Please design the planet wheel of a 5:1 gearbox. Three of them run between an 18-tooth sun and a 72-tooth fixed ring, module 0.8, 20° pressure angle, at 18 mm from the main axis.

Each turns on a hardened pin of 8.02 mm, between two washers, 16 mm across and 20.2 mm apart. The carrier's pocket around it has a radius of 12.5 mm. What runs between pin and wheel is your choice, from standard rolling elements or bushes.

At rated torque each of the two meshes brings 833 N, so the pin takes 1,667 N, while the wheel turns at 1,867 rpm on it. The load reverses. Grease is filled once for life. Backlash of the whole gearbox may be 10 arcmin, so keep play small. Both meshes are slid together endwise at assembly. We need 6,000 a year.

Ring minus sun, halved, gives 27 teeth. The face is 20 mm wide, which leaves 0.2 mm between the washers.

A bronze bush would see 1,667 / (8 × 20) = 10.4 MPa at 0.78 m/s, too much for one filling of grease. Loose 3 mm needles take the load instead, and the wheel's own bore is their raceway: 8.02 + 6 + 0.01 mm of play = 14.03 mm. Eleven needles fill it; a twelfth would need a pitch circle of 11.6 mm, and there are 11.0. The rim under the tooth roots is still 2.8 mm thick.

Teeth and raceway both need a hard skin, so the wheel is hobbed from 16MnCr5 and case-hardened. The bore is then ground with the wheel held on its teeth, so that they run true to each other. Chamfers of 0.5 mm help the teeth slide into mesh.

The model, in build123d:

```python
"""Planet gear."""

import math
from build123d import *

LEAD = 0.3  # lead-in of small seats and holes
PRESS = 0.02  # added to a pin that is pressed in
MODULE, PRESSURE_ANGLE = 0.8, 20
PLANET_TEETH = 27
PLANET_THINNING = 0.01
DEDENDUM = 1.25 * MODULE
PLANET_W = 20
TOOTH_LEAD = 0.5
PLANET_D = MODULE * (PLANET_TEETH + 2)
NEEDLE_D = 3
PIN_D = 8
NEEDLE_PLAY = 0.01
PLANET_BORE = PIN_D + PRESS + 2 * NEEDLE_D + NEEDLE_PLAY
UP = (Align.CENTER, Align.CENTER, Align.MIN)


def boss(d, z0, z1, mode=Mode.ADD):
    """A round step on the axis."""
    with Locations((0, 0, z0)):
        Cylinder(d / 2, z1 - z0, align=UP, mode=mode)


def bore(d, z0, z1):
    """A bore or an inside groove on the axis."""
    boss(d, z0, z1, Mode.SUBTRACT)


def rims(piece, *places):
    """The circular edges about the axis at these (diameter, height)."""
    return [e for e in piece.edges().filter_by(GeomType.CIRCLE) for d, z in places
            if abs(e.radius - d / 2) < 1e-4 and (e.arc_center - Vector(0, 0, z)).length < 1e-4]


def polar(r, angle):
    return r * math.cos(math.radians(angle)), r * math.sin(math.radians(angle))


def half_tooth(teeth, r, thinning):
    """Half the angle that an involute tooth takes at the radius r."""
    alpha = math.radians(PRESSURE_ANGLE)
    at_r = math.acos(min(MODULE * teeth / 2 * math.cos(alpha) / r, 1))
    return math.degrees((math.pi / 2 - thinning / MODULE) / teeth + math.tan(alpha) - alpha - math.tan(at_r) + at_r)


def gear_outline(teeth, inner, flank_from, flank_to, outer, thinning):
    """Involute teeth, one of them on +x. The flanks run between two radii; arcs close them at the inner and the outer radius."""
    radii = [flank_from + (flank_to - flank_from) * (k / 4) ** 1.5 for k in range(5)]
    flank = [(r, half_tooth(teeth, r, thinning)) for r in radii]
    step = 360 / teeth
    with BuildSketch() as outline:
        with BuildLine():
            for middle in (k * step for k in range(teeth)):
                rising = Spline([polar(r, middle - half) for r, half in flank])
                falling = Spline([polar(r, middle + half) for r, half in reversed(flank)])
                ThreePointArc(rising @ 1, polar(outer, middle), falling @ 0)
                ThreePointArc(falling @ 1, polar(inner, middle + step / 2), polar(flank_from, middle + step - flank[0][1]))
        make_face()
    return outline.sketch


def spur_outline(teeth, thinning):
    """A hobbed wheel, with round roots."""
    pitch_r = MODULE * teeth / 2
    base_r = pitch_r * math.cos(math.radians(PRESSURE_ANGLE))
    return gear_outline(teeth, pitch_r - DEDENDUM, base_r, pitch_r + MODULE, pitch_r + MODULE, thinning)


with BuildPart() as planet:
    boss(PLANET_D, 0, PLANET_W)
    bore(PLANET_BORE, 0, PLANET_W)
    chamfer(rims(planet, (PLANET_D, 0), (PLANET_D, PLANET_W)), TOOTH_LEAD)
    chamfer(rims(planet, (PLANET_BORE, 0), (PLANET_BORE, PLANET_W)), LEAD)
    extrude(spur_outline(PLANET_TEETH, PLANET_THINNING), amount=PLANET_W, dir=(0, 0, 1), mode=Mode.INTERSECT)

result = planet.part
```
